The drive of a robot track stands on a horizontal 23 mm steel plate whose front edge carries a vertical apron, 25 mm thick and reaching 90 mm below the plate; two buffers strike the apron with 30 kN each, 32 mm below the plate and 60 mm either side of the centre line. A brace is needed behind the apron near each buffer, 300 a year, clear of the weld in the corner between the two plates. Round openings of 170 mm, centred 188.5 mm either side of the centre line and 115 mm behind the apron, must stay free.

Without a brace each blow would bend the weld between apron and plate. A flat triangle in that corner carries the load straight into the plate.

It is laser-cut from 15 mm S235, which welds readily to both plates. The openings begin 103.5 mm from the centre line, so the brace can stand at 85 mm, 25 mm from the buffer's line, with 11 mm to spare.

It runs 80 mm down the apron, past the buffer's centre, and 200 mm back along the plate. The long leg keeps the weld lightly loaded: 30 kN × 32 mm over 185 mm of length gives about 11 MPa of bending in the brace beside it, and the shear is as small.

The inner corner is cut off by 15 mm to clear the weld between apron and plate. Both tips end in a 15 mm blunt edge, because a sharp point would burn away under the torch.

The model, in build123d:

```python
"""Gusset."""

from build123d import *

GUSSET_T = 15
GUSSET_L = 200
GUSSET_H = 80


def outline(corners, plane=Plane.XY):
    """A sketch through corners (u, v) or (u, v, radius)."""
    turning = sum(a[0] * b[1] - b[0] * a[1] for a, b in zip(corners, [*corners[1:], corners[0]]))
    with BuildSketch(plane) as sketch:
        Polygon(*[c[:2] for c in (corners if turning > 0 else corners[::-1])], align=None)
        for u, v, radius in (c for c in corners if len(c) == 3):
            fillet(sketch.vertices().sort_by_distance((u, v, 0))[0], radius)
    return sketch.sketch


def gusset_corners():
    """Its cut corner clears the weld between apron and plate."""
    return [(GUSSET_T, 0), (GUSSET_L, 0), (GUSSET_L, -GUSSET_T), (GUSSET_T, -GUSSET_H), (0, -GUSSET_H), (0, -GUSSET_T)]


with BuildPart() as piece:
    extrude(outline(gusset_corners(), Plane.YZ), GUSSET_T / 2, both=True)

result = piece.part
```
